Background: a vane swings through 150 degrees in an oil chamber to brake a prosthetic knee. This seal stops oil from slipping round the vane's tip and sides. Dimensions are from the shaft's axis and the vane's middle.
- Vane: tip at 21.44 mm radius, sides 8.97 mm each way.
- Chamber: 21.5 mm radius, walls 9 mm each way. Out to 11.42 mm radius, a PTFE ring on each side is pressed against the hub's end, 8.97 mm from the middle.
- Groove in the vane: 2.5 mm wide and 2 mm deep, across the tip and down both sides. Its middle runs 1.25 mm beside the shaft's axis. It ends on each side in a half round centred at 11.2 mm radius.
- Pressure difference: up to 31.6 MPa.
- Medium: damper oil, -10 to +40 °C outside.
- No leak path at the corners or at the groove's ends.
- We need 1,000 a year.

Three separate strips would leak at the two corners, so the seal is one U-shaped moulding. Hydraulic polyurethane stands the oil and is injection-moulded, in a mould parted through the middle of the strip.

The strip is 2.35 mm high. Fitted, it has 2.03 mm at the sides. Over the tip it has 2.06 mm at one edge and 1.95 mm at the other, because the groove lies off the middle of the round tip. So it is squeezed by 12 to 17 percent. Polyurethane keeps its volume, as rubber does, so it needs somewhere to spread. At 2 mm wide in a 2.5 mm groove the strip alone would fill about nine tenths of the space. But with its corners and beads the whole seal would be 179 mm³ in a room of 184 mm³, or 97 percent, which leaves too little for swelling and the mould's tolerance. So the strip is 1.8 mm wide; the whole seal is then 163 mm³ and fills 89 percent.

Each leg ends in a round bead of 2.6 mm diameter. It is 0.1 mm larger than the groove's rounded end and plugs it, so oil can't run along the groove and out at the hub. 
Nitrile is too soft for the full pressure. Even at 90 Shore A and without a back-up ring, it is usually allowed a gap of only about 0.03 mm at 31.6 MPa, and the tip has 0.06 mm. So the seal is of hydraulic polyurethane of about 92 Shore A, which is tougher and harder to press into the gap. Wear and extrusion at full pressure still have to be tested.

The part in build123d (millimetres):

```python
"""Vane seal, of hydraulic polyurethane, about 92 Shore A. x runs along the shaft from the vane's middle, y outward from the shaft's axis; z = 0 is the groove's middle, 1.25 mm beside that axis."""

from build123d import *

SIDES = (1, -1)
CHAMBER_R = 21.5
CHAMBER_HALF = 9
OIL_GAP, RADIAL_GAP = 0.03, 0.06  # beside the vane; over its tip
VANE_SEAL_T = 2.5
VANE_SEAL_DEEP = 2
VANE_SEAL_FROM = 11.2
VANE_SEAL_SECTION = (1.8, 2.35)  # width, which leaves room to swell, and free height: squeezed 14%
VANE_TIP, VANE_FLANK = CHAMBER_R - RADIAL_GAP, CHAMBER_HALF - OIL_GAP


def outline(corners, plane=Plane.XY):
    """A polygon; a third number at a corner rounds it."""
    with BuildSketch(plane) as sketch:
        with BuildLine():
            Polyline([c[:2] for c in corners], close=True)
        make_face()
        for corner in corners:
            if len(corner) == 3:
                fillet(sketch.vertices().sort_by_distance((*corner[:2], 0))[0], corner[2])
    return sketch.sketch


def both_sides(half):
    return half + [(-c[0], *c[1:]) for c in reversed(half)]


width, height = VANE_SEAL_SECTION
floor, flank = VANE_TIP - VANE_SEAL_DEEP, VANE_FLANK - VANE_SEAL_DEEP
with BuildPart() as seal:
    extrude(outline(both_sides([(flank, floor), (flank, VANE_SEAL_FROM), (flank + height, VANE_SEAL_FROM), (flank + height, floor + height)])), width / 2, both=True)
    with Locations([(s * (flank + height / 2), VANE_SEAL_FROM) for s in SIDES]):
        Cylinder(VANE_SEAL_T / 2 + 0.05, height, rotation=(0, 90, 0))  # beads that plug the groove's ends

result = seal.part
```
